Design the inward stop of a small linear actuator. It sits on a ball screw that slides without turning.
- The screw is Ø8 and plain where the part goes, but for two flats on the last 1.5 mm before the leg.
- Drawn in, 6.5 mm are free between the actuator's flat front face and the leg of the moving table, which is bolted to the screw's tip. The part must meet the front face 0.5 mm beyond the end of the stroke.
- The front face has a Ø9.6 opening round the screw.
- The actuator is lowered into a 16 mm slot with this part in place.
- An overrun at full speed may strike it with 2 kN.
- It must stay where it is put, and come off for service.
- 2,000 a year, for clean, dry rooms.

At 2 kN, friction on a smooth screw can't be trusted. So the collar is 6 mm long and fills the space up to the leg, which takes the blow; that leaves exactly the 0.5 mm of overrun. Its set screws only keep it from wandering.

Outside it is Ø15, which passes the 16 mm slot with 0.5 mm on each side. The bore is Ø8.05. Level with the set screws, about 105 mm² remain, so 2 kN makes 19 MPa.

It is turned from 303 stainless bar, stop face first, so that this face is square to the bore and needs no coating that a blow could chip. Two M3 x 3 set screws, 90° apart, push the collar against one side of the screw. They end 0.5 mm below its surface, so nothing sticks out to catch in the slot.

The model, in build123d:

```python
"""Set collar."""

from build123d import *

M3 = 3
lead_in = 0.3
collar_d, collar_bore, collar_length, collar_screw_at, collar_screw_angles = 15, 8.05, 6, 3, (45, 135)
ON_FLOOR = (Align.CENTER, Align.CENTER, Align.MIN)


def turned(profile):
    """A body of revolution about z, from (diameter, z) corners."""
    with BuildPart() as body:
        with BuildSketch(Plane.XZ):
            Polygon(*[(d / 2, z) for d, z in profile], align=None)
        revolve(axis=Axis.Z)
    return body.part


c, bore = lead_in, collar_bore
with BuildPart() as collar:
    add(turned([(bore + 2 * c, 0), (collar_d - 2 * c, 0), (collar_d, c), (collar_d, collar_length - c), (collar_d - 2 * c, collar_length),
                (bore + 2 * c, collar_length), (bore, collar_length - c), (bore, c)]))
    with Locations(*[Rot(0, 0, a) * Pos(0, 0, collar_screw_at) * Rot(0, 90, 0) for a in collar_screw_angles]):
        Cylinder(M3 / 2, collar_d, align=ON_FLOOR, mode=Mode.SUBTRACT)

result = collar.part
```
